The slowest gear in a toy's drive, and also the first gear behind the crank of its hand generator. Same piece in both, 100,000 a year.

It has 36 teeth of module 0.5, 20 degrees, and meshes with a 10-tooth pinion 11.5 mm away. Take the gear's inner side face as datum: the pinion's teeth run from 0.8 mm above it to 3.6 mm below it. From 0.8 to 3.3 mm above it, a larger wheel on the pinion's shaft comes to within 3.15 mm of our axis. In the generator a fixed boss round the shaft, 6 mm across, ends 3.25 mm below the datum.

The gear is fixed to a steel shaft with a knurled seat, 3.3 mm across and 7 mm long, from 3 mm below the datum to 4 mm above. There a collar 5.6 mm across ends the seat. Torque is at most 0.05 N m, from the crank, in either direction, with grease.

At a pitch radius of 9 mm, 0.05 N m puts 5.6 N on a tooth. Over a 3 mm face that is about 11 MPa with a form factor of 0.35, which is easy for acetal. The face lies wholly within the pinion's length, so some end play does no harm.

The harder job is holding the torque on the shaft. Three millimetres of bore would be a short grip, so a hub adds four and the gear uses the whole 7 mm seat. The bore is 3.25 mm on a 3.3 mm seat, and the knurl bites as well. The hub is 5.6 mm across at its end: as wide as the collar that it stops on, and about 0.3 mm clear of the neighbouring wheel. A lead-in at its mouth starts the press straight.

It is moulded with teeth, hub and bore in one half of the mould, so they stay concentric. The gate is on the flat face, away from the teeth and about 5.5 mm from the axis: nearer the bore, its mark could rub on the generator's boss, which is only 0.25 mm away.

CAD program (CadQuery, mm):

```python
"""Gear 36."""

from math import acos, cos, degrees, pi, radians, sin, tan
import cadquery as cq

FINE_DRAFT = 0.6  # degrees, on the hub; the bore has none
KNURL_TIGHT = 0.05  # of acetal on the axle and the crank shaft; the knurl bites 0.1 more and isn't drawn
LEAD = 0.3  # lead-in chamfer
MODULE, PRESSURE_ANGLE, SHIFT, BACKLASH = 0.5, 20, 0.3, 0.08
OUTPUT_TEETH = 36
OUTPUT_FACE = 3
OUTPUT_HUB_D = 5.6
OUTPUT_HUB_L = 4
AXLE_SEAT_D = 3.3


def polar(r, angle):
    return r * cos(radians(angle)), r * sin(radians(angle))


def slope(length, draft=FINE_DRAFT):
    return length * tan(radians(draft))


def teeth_outline(teeth):
    """Involute teeth, the first on +X. Wheels are shifted in, so centre distances stay standard."""
    shift, addendum = -SHIFT, 1
    alpha, pitch = radians(PRESSURE_ANGLE), MODULE * teeth / 2
    base, tip, root = pitch * cos(alpha), pitch + MODULE * (addendum + shift), pitch - MODULE * (1.25 - shift)
    involute = lambda angle: tan(angle) - angle
    thick = MODULE * (pi / 2 + 2 * shift * tan(alpha)) - BACKLASH / 2
    half = lambda r: degrees(thick / (2 * pitch) + involute(alpha) - involute(acos(min(base / r, 1))))
    low = max(base, root)
    middle = low + 0.45 * (tip - low)
    step = 360 / teeth

    outline = cq.Workplane("XY").moveTo(*polar(root, -half(low)))
    for i in range(teeth):
        at = i * step
        outline = (
            outline.lineTo(*polar(low, at - half(low)))
            .threePointArc(polar(middle, at - half(middle)), polar(tip, at - half(tip)))
            .lineTo(*polar(tip, at + half(tip)))
            .threePointArc(polar(middle, at + half(middle)), polar(low, at + half(low)))
            .lineTo(*polar(root, at + half(low)))
            .threePointArc(polar(root, at + step / 2), polar(root, at + step - half(low)))
        )
    return outline.close()


hub = (
    cq.Workplane("XZ")
    .polyline([
        (0, 0),
        (OUTPUT_HUB_D / 2 + slope(OUTPUT_HUB_L), 0),
        (OUTPUT_HUB_D / 2, OUTPUT_HUB_L),
        (0, OUTPUT_HUB_L),
    ])
    .close()
    .revolve(360, (0, 0, 0), (0, 1, 0))
)

gear = (
    teeth_outline(OUTPUT_TEETH)
    .extrude(-OUTPUT_FACE)
    .union(hub)
    .faces(">Z")
    .workplane(origin=(0, 0, OUTPUT_HUB_L))
    .hole(AXLE_SEAT_D - KNURL_TIGHT)
    .faces(">Z")
    .edges(cq.selectors.RadiusNthSelector(0))
    .chamfer(LEAD)
)

result = gear
```
